A drone's motor controller is a shallow metal case with a circuit board inside. Design the part that closes its open side.

Take the board's centre as datum, x along it, in mm. The board is 150 × 48. The case's rim is 158 × 57, and the board's near face lies 15.4 behind the rim. Four M3 screws pass through case and board at x 15 and −57, y ±20, and go on into bosses on the arm behind the lid, 6.5 across, which end 2 short of the rim, so their clamping force has to pass through your part.

Power and signal sockets stand on the board within x 54 to 73, y ±18. Plugs reach them from outside, yet rain must not get to the board; resin can be poured round the sockets' feet, 4 deep. Expect vibration and heat from the board. Make 160,000 a year.

The lid has to carry clamping force and hold liquid resin, so I mould it in PA6 with 30% glass. The plate is 2 mm thick and matches the case's rim, where it is glued.

Four posts, 7.2 mm at the foot and 15.4 high, reach the board and press it against the case. Each has a 3.4 mm hole for its screw, so the force runs straight from case to arm and the plate does not bend.

Round the sockets stands a well, 20.5 × 40 mm inside, with walls about 1.2 mm thick that end on the board. It is open to the outside for the plugs. The board forms its floor, and the resin poured in seals the joint between the two.

Posts and well stand on one side and the outer face is flat, so a two-part mould without slides makes it.

The part in OpenSCAD (millimetres):

```openscad
// ESC lid. Its four posts press the board against the case, and a well that stands on the board surrounds the sockets.
//
// The board's centre lies at x -93, y 0; z runs from the lid's outer face at 31 to the board's near face at 48.4.

$fn = 96;

CLEAR_3 = 3.4;  // ISO 273, medium
WALL = 2;
LID_Z = 31;
CASE_Z = 33;
ESC_BOARD_Z = 50;
WELL_X = [-39.5, -19];
WELL_HALF = 20;
WELL_WALL = 1.2;
CASE_X = [-172, -14];
CASE_HALF = 28.5;
ESC_SCREWS = [for (x = [-78, -150], y = [-20, 20]) [x, y]];
BOARD_T = 1.6;
eps = 0.01;

board_near = ESC_BOARD_Z - BOARD_T;
well_gap = WELL_WALL + 0.2;

// A round boss or core pin from z0 to z1, of diameter d at height at; it narrows upward by the draft.
module post(d, z0, z1, at, draft) {
    translate([0, 0, z0])
        cylinder(h = z1 - z0,
                 r1 = d / 2 - (z0 - at) * tan(draft),
                 r2 = d / 2 - (z1 - at) * tan(draft));
}

// A block with corners of radius r, its outline true at height at; it narrows upward by the draft.
module pad(x, half, r, z0, z1, at, draft) {
    hull()
        for (cx = [x[0] + r, x[1] - r], cy = [r - half, half - r])
            translate([cx, cy, 0])
                post(2 * r, z0, z1, at, draft);
}

module lid_well() {
    pad(WELL_X, WELL_HALF, 2, LID_Z - eps, board_near + eps, board_near, 0.6);
}

difference() {
    union() {
        pad(CASE_X, CASE_HALF, 4, LID_Z, LID_Z + WALL, LID_Z, 1);
        for (spot = ESC_SCREWS)
            translate(spot)
                post(7.2, CASE_Z - eps, board_near, CASE_Z, 0.7);
        pad([WELL_X[0] - well_gap, WELL_X[1] + well_gap], WELL_HALF + well_gap, 3.4,
            CASE_Z - eps, board_near, CASE_Z, 0.7);
    }
    for (spot = ESC_SCREWS)
        translate(spot)
            post(CLEAR_3, LID_Z - eps, LID_Z + 20, LID_Z, -0.6);
    lid_well();
}
```
